A cylinder's sliding rod leaves its barrel through a bush and a wiper. The cap you're designing holds both in place.

Datum: the barrel's end face, 64 mm square with corners rounded to 7 mm, with four M6 threads on a 46.5 mm square, 16 mm deep. The barrel is 6063-T6. Its 50 mm bore opens to 51.6 mm at this face, and two key grooves in it, 8.3 mm wide, reach 28.4 mm from the axis.
- The bush has a collar 52.95 mm wide that stands 5 mm above the datum.
- The wiper sits on top of the collar: 46 mm outside, 5 mm high, with a lip that reaches 6.5 mm. Its lip needs open space round a 37.9 mm rod.
- When the rod is fully in, its spanner flats begin 41 mm above the datum and must stay reachable.

At the end of the stroke a buffer pushes the bush outward with up to 9 kN, by estimate. Dust and knocks are normal. 900 a year.

The cap is a lid that must also take the end stop's blow. I mill it from 6061 flat bar in two set-ups and anodise it black. It is 64 mm square, flush with the barrel's flat sides, and 12 mm thick, which leaves 29 mm up to the rod's flats. Its corners are rounded to 5 mm and stand 0.8 mm out past the barrel's.

Three steps are cut round one axis, so bush and wiper line up. A 53 mm recess, 4.9 mm deep, clamps the bush's collar, which is 5 mm high. I hold the depth to 0.03 mm either way, and ask the bush's designer for the same on the collar. At those limits a recess 5 mm deep could leave the bush 0.06 mm to slide to and fro; this one always grips the collar, and the cap stands 0.04 to 0.16 mm off the barrel. That gap is filled with silicone sealant, as the barrel's key grooves reach past the collar and would let dust in. The collar passes the screws' whole pull to about 100 mm² of the barrel's edge, so tighten them to 3 N m only. That gives about 2.5 kN each: 10 kN in all, over the buffer's 9 kN, and 100 MPa on an edge that yields at about 170. A 46 mm seat, 5 mm deep, takes the wiper. A 42 mm throat, 2.1 mm thick, holds the wiper in. The lip ends 0.6 mm below the outer face, where knocks can't reach it.

At worst the buffer's 9 kN adds in full to the screws' 10 kN. The collar bears on a step of about 385 mm², so 19 kN gives 49 MPa. Four M6 screws then carry 4.75 kN each, or 236 MPa. Their heads are sunk 6.5 mm and pull on 5.5 mm of metal.

CAD program (FreeCAD, mm):

```python
"""Front cap."""

import FreeCAD as App
import Part
from FreeCAD import Vector

EDGE = 0.5
CLEAR = {4: 4.5, 5: 5.5, 6: 6.6, 12: 13.5}
COUNTERBORE = {4: 7.5, 5: 9, 6: 10.5, 12: 20}
SINK = {4: 4.5, 5: 5.2, 6: 6.5}
BARREL_W = 64
TIE_SQUARE = 46.5
CAP_T, CAP_CORNER, CAP_BORE = 12, 5, 42
BUSH_COLLAR_D = 53
BUSH_COLLAR_T = 5
COLLAR_SEAT_H = BUSH_COLLAR_T - 0.1  # shallower than the collar is high, so that the cap grips it
WIPER_D = 46
WIPER_T = 5
TIES = [(i * TIE_SQUARE / 2, j * TIE_SQUARE / 2) for i, j in ((1, 1), (-1, 1), (-1, -1), (1, -1))]


def half_section(points):
    return Part.Face(Part.makePolygon([Vector(r, 0, z) for r, z in points + points[:1]]))


CAP_ROOM = [(0, 0), (BUSH_COLLAR_D / 2 + EDGE, 0), (BUSH_COLLAR_D / 2, EDGE), (BUSH_COLLAR_D / 2, COLLAR_SEAT_H), (WIPER_D / 2 + EDGE, COLLAR_SEAT_H), (WIPER_D / 2, COLLAR_SEAT_H + EDGE),
            (WIPER_D / 2, COLLAR_SEAT_H + WIPER_T), (CAP_BORE / 2, COLLAR_SEAT_H + WIPER_T), (CAP_BORE / 2, CAP_T), (0, CAP_T)]

cap = Part.makeBox(BARREL_W, BARREL_W, CAP_T, Vector(-BARREL_W / 2, -BARREL_W / 2, 0))
cap = cap.makeFillet(CAP_CORNER, [e for e in cap.Edges if abs(e.CenterOfMass.z - CAP_T / 2) < 0.001])
cap = cap.cut(half_section(CAP_ROOM).revolve(Vector(0, 0, 0), Vector(0, 0, 1), 360))
cap = cap.makeChamfer(EDGE, [e for e in cap.Edges if e.CenterOfMass.z > CAP_T - 0.001])
for x, y in TIES:
    cap = cap.cut(Part.makeCylinder(CLEAR[6] / 2, CAP_T + 2, Vector(x, y, -1)))
    cap = cap.cut(Part.makeCylinder(COUNTERBORE[6] / 2, SINK[6] + 1, Vector(x, y, CAP_T - SINK[6])))

result = cap
Part.show(result)
```
